Pulling this piece out by hand, in gloves, opens the head of a crimping tool; pushed home, it carries 33.7 kN across its length. It passes through a fork with 10 mm holes and then stands free at the far side. From the fork's near face, the first ear is 8.95 mm thick, the slot 10.1 mm and the second ear 7.45 mm, 26.5 mm in all. A tongue 9.9 mm thick, also with a 10 mm hole, fills the slot and pulls against both ears. The piece must not shake out in use. A tether eye, held by an M3 x 6 screw, goes on its outer end. It works in rain and dirt between -10 and +60 °C. The tool needs one, so 4,000 a year.

Bending decides this pin, not shear. At 9.9 mm diameter the shear in two planes is only 219 MPa. With the load spread evenly along ears and tongue, the moment is 17.5 kN x 8.8 mm − 16.8 kN x 2.5 mm = 112 N·m. On a section modulus of 95 mm³ that is about 1,180 MPa. So the pin is 42CrMo4, hardened right through to 48 HRC and ground.

A head 14 mm in diameter and 10 mm long gives the fingers a hold, and its end is tapped M3 for the tether. The tip has a 1 mm chamfer to find the holes.

An M4 hole crosses the shank 27.6 mm from the head for a bought ball plunger, whose ball comes out over the far ear. The hole starts 6.5 mm beyond the nearest shear plane and cuts only the last 0.9 mm inside the far ear, where almost no bending is left.

The model, in FreeCAD:

```python
"""Latch pin."""

from math import radians, tan

import FreeCAD as App
import Part
from FreeCAD import Vector

POINT = 0.5 / tan(radians(59))  # length of a drill's point for each mm of diameter
BOW_TOP = 12.5
BOW_BACK = 14
BOW_T = BOW_TOP + BOW_BACK
PIN_D, PIN_HEAD_D = 9.9, 14
PIN_RELIEF = (PIN_D - 0.5, 0, 0.9)
LATCH_KNOB = 10
LATCH_PIN = [(PIN_HEAD_D - 1.6, -LATCH_KNOB), (PIN_HEAD_D, 0.8 - LATCH_KNOB), (PIN_HEAD_D, 0), (PIN_D, 0), (PIN_D, BOW_T + 4), (PIN_D - 2, BOW_T + 5)]
CATCH_THREAD = 4
CATCH_Z = BOW_T + 1.1
EYE_TAP = 6.5


def spun(points):
    """The solid that an outline sweeps about z."""
    half = [(0, points[0][1]), *[(d / 2, z) for d, z in points if d], (0, points[-1][1])]
    outline = Part.makePolygon([Vector(x, 0, z) for x, z in half + half[:1]])
    return Part.Face(outline).revolve(Vector(0, 0, 0), Vector(0, 0, 1), 360)


def groove(d, z, width):
    base = Vector(0, 0, z)
    return Part.makeCylinder(d / 2 + 6, width, base).cut(Part.makeCylinder(d / 2, width, base))


def drilling(steps, z):
    """A stepped hole that starts at a height and ends in the drill's point."""
    tops = [-2] + [depth for _, depth in steps]
    points = [p for (d, depth), top in zip(steps, tops) for p in ((d, top), (d, depth))]
    return spun(points + [(0, steps[-1][1] + POINT * steps[-1][0])]).translated(Vector(0, 0, z))


catch_hole = Part.makeCylinder(CATCH_THREAD / 2, 2 * PIN_D, Vector(0, -PIN_D, CATCH_Z), Vector(0, 1, 0))

result = (
    spun(LATCH_PIN)
    .cut(groove(*PIN_RELIEF))
    .cut(catch_hole)
    .cut(drilling([(3, EYE_TAP), (2.5, EYE_TAP + 1)], -LATCH_KNOB))
    .removeSplitter()
)
Part.show(result)
```
